This part closes a lamp's ball joint and is the axle on which the shade turns; 4,000 a year. The datum is the joint's end face, 12.7 mm across. Behind it the joint has an M11 x 0.75 thread 12.9 deep, and in it an 8.5 mm coil spring that must be guided and held with its end 5.4 deep; it pushes with 180 N. In front sits the shade, with a 13 mm hole and a washer fixed inside it. That washer has an 8.0 mm bore, a seat facing the joint at 1.2, and its other face at 4.1. On that face lies a 2.66 mm stop washer with a hexagon hole 7.15 across flats, which may not turn on this part. A 0.85 mm disc spring and an M6 lock nut 7 high clamp the stack with 450 N. A hand may twist the shade against the stop with 2.5 N m.

Four jobs share one axis, so I turn it from brass C360 bar and mill only the hexagon.

The plug is threaded M11 x 0.75 and hollowed 8.7 wide and 6.5 deep. The skirt guides the spring, and the floor stops it 5.4 behind the joint's face. A 1.5 relief behind the thread lets the 12.7 flange seat flat. Screwing the part home therefore sets the spring's length, with nothing to adjust. The thread is set with locking compound, because the 2.5 N m at the stop would unscrew the plug in one direction and slacken the spring.

The flange is 1.2 thick, turns inside the shade's 13 hole and bears on the washer's seat. A 7.95 journal runs in the 8.0 bore and stops 0.5 short of the washer's far face.

From there a hexagon, 7 across flats, keys the stop washer. It ends 0.76 inside that washer's outer face, so the disc spring presses on the washer and not on the hexagon. The M6 end is 10 long and stands 1.4 past the nut.

The part in CadQuery (millimetres):

```python
"""Shade stud. Its flange seats on the joint's end face; the shade turns on the journal, and the hexagon keys the stop washer.

Heights are from the centre of the joint's ball: the joint's end face lies at z = 22, and the shade is toward +z.
"""

import math

import cadquery as cq

CHAMFER = 0.5
PLAY = 0.05
SWIVEL_D = 12.7
RELIEF_W = 1.5
SOCKET_END = 22
PLUG_D = 11
PLUG_RELIEF = 10
CUP_D, CUP_L = 8.7, 6.5  # the plug's threaded skirt guides the spring
SEAT_Z = 2.6
SEAT_H = 3
SPRING_L = 11
SPRING_Z = SEAT_Z + SEAT_H
PLUG_Z = SPRING_Z + SPRING_L
FLANGE_T = 1.2
JOURNAL = 8
SADDLE_H = 3.5
HEX = 7
HEX_L = 1.9
STUD_D = 6
STUD_L = 10
SHADE_T = 0.61
LUG_Z = SOCKET_END + SHADE_T + SADDLE_H


def cylinder(diameter, z, length):
    """A round piece standing on height z."""
    return cq.Workplane("XY", origin=(0, 0, z)).circle(diameter / 2).extrude(length)


plug = (
    cylinder(PLUG_D, PLUG_Z - CUP_L, SOCKET_END - RELIEF_W - PLUG_Z + CUP_L)
    .faces("<Z").edges().chamfer(CHAMFER)
    .cut(cylinder(CUP_D, PLUG_Z - CUP_L, CUP_L))
)
stud = (
    plug
    .union(cylinder(PLUG_RELIEF, SOCKET_END - RELIEF_W, RELIEF_W))
    .union(cylinder(SWIVEL_D, SOCKET_END, FLANGE_T))
    .union(cylinder(JOURNAL - PLAY, SOCKET_END, LUG_Z - CHAMFER - SOCKET_END))
)

# the hexagon's corners are rounded to the journal; the round's seam lies on a flat
corners = cylinder(JOURNAL - PLAY, LUG_Z - CHAMFER, CHAMFER + HEX_L).rotate((0, 0, 0), (0, 0, 1), 30)
key = (
    cq.Workplane("XY", origin=(0, 0, LUG_Z - CHAMFER))
    .polygon(6, HEX / math.cos(math.pi / 6))
    .extrude(CHAMFER + HEX_L)
    .intersect(corners)
    .union(cylinder(STUD_D, LUG_Z + HEX_L, STUD_L).faces(">Z").edges().chamfer(CHAMFER))
)

result = stud.union(key, clean=False)
```
